- A removable cover for the battery on the front of a humanoid robot's torso.
- Datum: torso centre at hip-axis height; distances in mm.
- It fixes to M2 threads in the torso's side wings: outer faces 50 to each side, threads 28 ahead of centre at heights 45 and 84.
- The torso's own side sheets end 21.5 ahead of centre, and so does its top sheet, at height 91.
- The battery is 76 wide, from height 32 to 80. With its straps it reaches 41 ahead, and it may swell by 2.
- The battery's plug hangs in the middle at height 25. It should be hidden from the front, yet fingers must reach it from below.
- A teacher takes the cover off with a screwdriver. While the arms hang, the shoulder brackets, 56.7 to each side, bar the way to the upper threads; with the arms turned back a quarter it is free.
- It faces the audience and should carry some decoration that needs no further piece.
- White, indoor use, 1,000 a year.

The cover carries no load, so 1.21 mm aluminium, 5052-H32, is enough. It is lasered, bent and painted white.

The front's inner face lies 43.3 mm ahead of centre, which leaves 2.3 mm before the straps for the pack to swell. The front is flat out to 39 mm each side, past the battery's corners. Facets at 36 degrees then lead back to two wings that lie on the torso's own. Four holes of 2.4 mm in the wings take up the scatter of the bends between them. The wings stop 0.4 mm short of the torso's side sheets.

Two flaps close the top on either side of an open collar. The lower edge runs down to a point at height 17, in front of the plug, and the underside stays open for fingers. The decoration is a pulse line, 1.3 mm wide, cut by the same laser.

CAD program (CadQuery, mm):

```python
"""Chest plate."""

from math import atan2, cos, degrees, hypot, radians, sin, tan
import cadquery as cq

SHEET, THIN, RELIEF = 1.52, 1.21, 1.6
M2_LOOSE, SHEET_GAP = 2.4, 0.4  # where a bend lies between one screw and the next, or between two pieces
FACE = 20
TORSO_X = 50
SIDE_BOTTOM = 34.5
PLATE_Y = FACE + SHEET
COVER_SCREW_Y = 28
COVER_SCREW_Z = (45, 84)
COVER_TOP = 90.7
CHEST_Y, CHEST_X, CHEST_FACET, CHEST_TIP, CHEST_CORNER = 44.5, 40, 36, 17, 31
COLLAR_X, COLLAR_Z = 22.5, 82.7
PULSE_W, PULSE_Z, PULSE = 1.3, 63, [(-30.5, 0), (-6.3, 0), (-3.2, 11.5), (3.2, -11.5), (6.3, 0), (30.5, 0)]


def outline(points):
    """A sketch through corners (x, y)."""
    return cq.Sketch().polygon(points + points[:1])


def both_sides(half):
    """The corners of an outline's +x half, and back along their mirror image."""
    return half + [(-x, y) for x, y in half[::-1] if x]


def bend(wall, start, end, angle):
    """A bend to the left of a wall's edge, away from the wall's +z, and the plane of the flange."""
    root = wall.toWorldCoords(start)
    edge = wall.toWorldCoords(end) - root
    along, up = edge.normalized(), wall.zDir
    section = cq.Workplane(cq.Plane(root, along, along.cross(up)))
    body = section.rect(edge.Length, THIN, centered=False).revolve(angle, (0, -THIN), (-1, -THIN))
    normal = up * cos(radians(angle)) + up.cross(along) * sin(radians(angle))
    return body, cq.Plane(root - up * THIN + normal * THIN, along, normal)


def setback(angle):
    return 2 * THIN * tan(radians(angle / 2))


LID_ROOT, FACET_TOP = COVER_TOP - 2 * THIN, COVER_TOP - THIN - SHEET_GAP


def cover_sides(depth, half, angle, corner):
    """A cover's slanted facet and its wing on the -x side."""
    slant = (TORSO_X + THIN - half) / cos(radians(angle))
    flat, edge = slant - setback(angle) - setback(90 - angle), setback(angle) - half
    wing_start = depth - slant * sin(radians(angle)) - setback(90 - angle)
    wing_l, rise, top = wing_start - PLATE_Y - SHEET_GAP, SIDE_BOTTOM - corner, FACET_TOP - corner
    wall = cq.Workplane("XZ", origin=(0, THIN - depth, 0)).plane
    facet_bend, facet = bend(wall, (edge, corner), (edge, LID_ROOT - RELIEF), angle)
    facet_plate = cq.Workplane(facet).polyline([(0, 0), (top, 0), (top, flat), (rise, flat)]).close().extrude(THIN)
    wing_bend, wing = bend(facet, (rise, flat), (top, flat), 90 - angle)
    wing_sketch = (
        outline([(0, 0), (top - rise, 0), (top - rise, wing_l), (0, wing_l)])
        .vertices(">Y")
        .fillet(1)
        .reset()
        .push([(z - SIDE_BOTTOM, wing_start - COVER_SCREW_Y) for z in COVER_SCREW_Z])
        .circle(M2_LOOSE / 2, mode="s")
        .reset()
    )
    wing_plate = cq.Workplane(wing).placeSketch(wing_sketch).extrude(THIN)
    return facet_bend.union(facet_plate).union(wing_bend).union(wing_plate)


front, edge = cq.Workplane("XZ", origin=(0, THIN - CHEST_Y, 0)).plane, CHEST_X - setback(CHEST_FACET)
side, slope, lid_y, rear = TORSO_X + THIN, tan(radians(CHEST_FACET)), 2 * THIN - CHEST_Y, -PLATE_Y - SHEET_GAP

lid_bend, _ = bend(front, (-edge, LID_ROOT), (-COLLAR_X, LID_ROOT), 90)
lid_sketch = (
    outline([
        (-COLLAR_X, lid_y),
        (-COLLAR_X, rear),
        (-side, rear),
        (-side, (side - CHEST_X) * slope - CHEST_Y),
        (-CHEST_X - 2 * THIN / slope, lid_y),
    ])
    .vertices("<X exc >Y")
    .fillet(2)
    .reset()
    .vertices(">Y")
    .fillet(1)
    .reset()
)
lid = cq.Workplane("XY", origin=(0, 0, COVER_TOP - THIN)).placeSketch(lid_sketch).extrude(THIN)

chest = (
    cover_sides(CHEST_Y, CHEST_X, CHEST_FACET, CHEST_CORNER)
    .union(lid_bend)
    .union(lid)
    .mirror("YZ", union=True)
)

front_sketch = (
    outline(both_sides([
        (0, CHEST_TIP),
        (edge, CHEST_CORNER),
        (edge, LID_ROOT),
        (COLLAR_X, LID_ROOT),
        (COLLAR_X, LID_ROOT - 0.6),
        (0, COLLAR_Z),
    ]))
    .vertices("<Y")
    .fillet(3)
    .reset()
    .vertices(cq.selectors.NearestToPointSelector((0, COLLAR_Z, 0)))
    .fillet(3)
    .reset()
)
for (x1, y1), (x2, y2) in zip(PULSE, PULSE[1:]):
    front_sketch = (
        front_sketch.push([((x1 + x2) / 2, PULSE_Z + (y1 + y2) / 2)])
        .slot(hypot(x2 - x1, y2 - y1), PULSE_W, degrees(atan2(y2 - y1, x2 - x1)), mode="s")
        .reset()
    )

result = chest.union(cq.Workplane(front).placeSketch(front_sketch).extrude(THIN))
```
